Two screw caps on a drone's spray tank, one at the top and one at the sump, seal on the same ring. Design that ring; 400 a year.

Each cap has a flat-bottomed recess, 121 mm across and 7 mm deep, behind its thread of 120 mm with a pitch of 3 mm. The neck that enters it has a bore of 102 mm and presses with a narrow raised land, 109 to 112 mm across. No stop limits how far the cap turns: the user tightens it by hand and feels when it is home. Hand force must be enough.

The ring has to
- hold 0.4 m of liquid, with splashing and shocks;
- take up the unevenness of plastic parts;
- stay in the cap when the cap is off, and leave the neck's bore free;
- resist pesticides with solvents in them, and recover after each opening.

Hand tightening rules out solid rubber on a ring this large, so I use sponge. It is closed-cell, so it does not soak up liquid, and FKM for the solvents.

The ring is 4 mm thick and works at 2.8 mm, a squeeze of 30%. That leaves 1.2 mm of travel for uneven plastic. The land presses on only π/4 x (112² − 109²) = 520 mm², so modest force sinks it in.

Outside it measures 121 mm, to fill the recess. Equal sizes alone don't grip, but the crests of the cap's thread are only about 117 mm across: they overhang the ring by 2 mm all round and keep it in the open cap. The soft ring is pushed in past them by hand. Inside it is 102 mm, flush with the neck's bore. The land then has 3.5 mm of sponge on its inner side and 4.5 mm on its outer side, and cannot slip off an edge.

With a plain outline and one thickness, it is die-cut from sheet.

The model, in build123d:

```python
"""Cap gasket."""

import functools
from build123d import *

NECK_BORE = 102
CAP_RELIEF = (121, 7)
GASKET = (CAP_RELIEF[0], NECK_BORE)
GASKET_T = 4
BOTTOM = (Align.CENTER, Align.CENTER, Align.MIN)


def rounds(points, d, start, end, plane=Plane.XY, mode=Mode.ADD):
    """Cylinders at points of a plane, from start to end along its normal."""
    with Locations(*[plane.location * Pos(u, v, min(start, end)) for u, v in points]):
        Cylinder(d / 2, abs(end - start), align=BOTTOM, mode=mode)


def holes(points, d, start, end, plane=Plane.XY):
    rounds(points, d, start, end, plane, Mode.SUBTRACT)


CENTRE = [(0, 0)]


@functools.cache
def make_cap_gasket():
    with BuildPart() as gasket:
        rounds(CENTRE, GASKET[0], 0, GASKET_T)
        holes(CENTRE, GASKET[1], 0, GASKET_T)
    return gasket.part


result = make_cap_gasket()
```
